To keep a drone's camera mount from twisting its cables, a stud limits the swing of a joint; roll and tilt have one each, 400 a year. It stands on an 8 mm thick link, held by an M3 x 16 screw from behind, with its axis 25 mm from the joint's, beside a motor 38 mm across and 24 mm high. In roll it must meet a 20 mm wide arm, centred on the joint, 56° to either side of square; that arm, like the tilt joint's 4 mm thick lugs, begins 24 mm above the stud's foot. The motor can drive into it with 0.2 N m.

The angle sets the diameter. At 56° the stud's axis lies 25 x cos 56° = 14 mm from the arm's centreline, and the arm's flank is at 10 mm. The stud's radius must be 4 mm, so it is 8 mm thick. It clears the motor by 2 mm.

A length of 27 mm gives a 3 mm overlap with the arm. The push is greatest in roll, where the arm's flank meets the stud 20.8 mm along from the joint: 0.2 N m / 20.8 mm = 9.6 N, which bends the stud's foot to about 5 MPa. Aluminium 6061-T6 is ample, and light.

It is turned from bar, tapped M3 in its foot and anodised. The screw reaches 8 mm into a thread 10 mm deep, so it clamps before it bottoms. The foot's edge is broken by only 0.2 mm, which keeps the seat wide; the free end has 0.4 mm.

CAD program (build123d, mm):

```python
"""Stop post."""

from build123d import *

DOWN = (Align.CENTER, Align.CENTER, Align.MAX)
PITCH = {2: 0.4, 2.5: 0.45, 3: 0.5}
STOP_D, STOP_LENGTH, STOP_THREAD = 8, 27, 10
STOP_OUT = [(STOP_D / 2 - 0.2, 0), (STOP_D / 2, 0.2), (STOP_D / 2, STOP_LENGTH - 0.4), (STOP_D / 2 - 0.4, STOP_LENGTH)]


def half_section(outside, inside):
    with BuildSketch(Plane.XZ) as section:
        Polygon(*outside, *inside[::-1], align=None)
    return section.sketch


def blind(d, depth):
    Cylinder(d / 2, depth, align=DOWN, mode=Mode.SUBTRACT)


def tapped(d, depth):
    blind(d, depth)
    blind(d - PITCH[d], depth + 3 * PITCH[d])


with BuildPart() as post:
    revolve(half_section(STOP_OUT, [(0, 0), (0, STOP_LENGTH)]), Axis.Z)
    with Locations(Rot(180, 0, 0)):
        tapped(3, STOP_THREAD)

result = post.part
```
